A cooker stands with its back to a kitchen wall. This piece shields that wall from splashes and keeps the cooker off it, so that hot air can escape.

Datum: the cooker's top surface, its centreline and the outer face of its rear wall.

- Shield the wall to at least 100 mm above the top.
- The top is 636 mm wide. Its rear edge is rounded at 9 mm and lies in the plane of the rear wall; no splash may run down behind it.
- Fixing points: M4, 306.5 mm either side, 30 and 123 mm below the top.
- Air slots in the rear wall lie 29 to 65 mm below the top, within 228 mm of the centreline. They must stay open, with at least 15 mm of air behind them.
- Hands will touch the upper edge during cleaning.
- 50,000 a year, in a cost-driven product.

One sheet does both jobs. It is 0.8 mm DC01 steel, 630 mm wide, rising 104 mm and then leaning back 25° in a 17 mm band, to about 120 mm in all. The band stiffens the long upper edge, and a hem folds the raw edge away from hands. The hem stops 10.5 mm short of each end, though, and the side flanges end 19 mm below the upper edge, where square, raw corners could cut a wiping hand. So the flange corners are rounded at 8 mm in the blank, like the band's, and the edges left raw at both places are deburred ahead of coating.

The sheet laps 15 mm below the cooker's top, past the 9 mm rounding, so splashes stay in front. That leaves 14 mm to the air slots. Further down only two stays remain, 27 mm wide at the ends, and they carry the four screw holes.

Flanges 20 mm deep run down both ends. They stiffen the stays and meet the kitchen wall first, which keeps the air gap behind the slots. A progressive die pierces, notches, hems and creases the blank, whose upper corners are then deburred; the side flanges follow on a brake, then powder coating.

CAD program (CadQuery, mm):

```python
"""Backsplash. Its flanged ends run down the rear wall as two stays"""

from math import cos, radians, sin, tan
import cadquery as cq

HOB_Z = 825
WALL_T = 0.8
RELIEF = 2.5  # a folded flange ends this far from the corner
SPLASH_W, SPLASH_H, SPLASH_BAND, SPLASH_LEAN, SPLASH_R = 630, 104, 17, 25, 8
SPLASH_LAP, SPLASH_RIM, SPLASH_HEM, STAY_W, STAY_L = 15, 20, 4, 27, 131
M4_CLEAR = 4.5
SPLASH_SCREW_X, SPLASH_SCREW_Z = 306.5, (702, 795)
SIDES = (-1, 1)
LEFT = (-1, 0, 0)


def slope(degrees):
    return tan(radians(degrees))


def channel(width, height, t, length):
    """Sheet bent at an inside radius of one thickness, its flanges towards +y."""
    inside = (
        cq.Workplane("XY", origin=(0, t, 0))
        .box(width - 2 * t, height, length, centered=(True, False, False))
        .edges("|Z and <Y")
        .fillet(t)
    )
    return (
        cq.Workplane("XY")
        .box(width, height, length, centered=(True, False, False))
        .edges("|Z and <Y")
        .fillet(2 * t)
        .cut(inside)
    )


def hem(plane, length, t, radius, back):
    """A panel's edge that arrives along the plane's x and is folded back on its +y side."""
    inner, outer = radius - t / 2, radius + t / 2
    return (
        cq.Workplane(plane)
        .moveTo(0, radius - outer)
        .threePointArc((outer, radius), (0, radius + outer))
        .lineTo(-back, radius + outer)
        .lineTo(-back, radius + inner)
        .lineTo(0, radius + inner)
        .threePointArc((inner, radius), (0, radius - inner))
        .close()
        .extrude(length / 2, both=True)
    )


mid = WALL_T / 2
band = cq.Vector(sin(radians(SPLASH_LEAN)), cos(radians(SPLASH_LEAN)))
tip = cq.Vector(mid, SPLASH_H) + band * SPLASH_BAND
wide, tall = SPLASH_W - 6 * WALL_T, STAY_L + SPLASH_H - RELIEF
across = cq.Vector(band.y, -band.x) * mid
mitre = mid * slope(SPLASH_LEAN / 2)

# the panel, with its top band leaning back
panel = (
    cq.Workplane("YZ")
    .polyline([
        (0, 0),
        (WALL_T, 0),
        (WALL_T, SPLASH_H - mitre),
        tip + across,
        tip - across,
        (0, SPLASH_H + mitre),
    ])
    .close()
    .extrude(wide / 2, both=True)
    .edges(cq.selectors.NearestToPointSelector((0, 0, SPLASH_H)))
    .fillet(2 * WALL_T)
    .edges(cq.selectors.NearestToPointSelector((0, WALL_T, SPLASH_H)))
    .fillet(WALL_T)
    .faces(">Z")
    .edges("not |X")
    .fillet(SPLASH_R)
)

# the flanged ends; a wiping hand can reach their upper corners, so these are rounded and deburred
flanges = (
    channel(SPLASH_W, SPLASH_RIM, WALL_T, tall)
    .edges(">Y and >Z")
    .fillet(SPLASH_R)
    .translate((0, 0, -STAY_L))
)

hem_plane = cq.Plane(origin=(0, tip.x, tip.y), xDir=(0, band.x, band.y), normal=LEFT)
window = cq.Workplane("XY", origin=(0, 0, -SPLASH_LAP - STAY_L / 2)).box(
    SPLASH_W - 2 * STAY_W, SPLASH_RIM, STAY_L
)
screws = (
    cq.Workplane("XZ")
    .pushPoints([(s * SPLASH_SCREW_X, z - HOB_Z) for s in SIDES for z in SPLASH_SCREW_Z])
    .circle(M4_CLEAR / 2)
    .extrude(SPLASH_RIM, both=True)
)

splash = (
    panel
    .union(hem(hem_plane, wide - 2 * (SPLASH_R + RELIEF), WALL_T, WALL_T, SPLASH_HEM))
    .union(flanges)
    .cut(window)
    .cut(screws)
)

result = splash
```
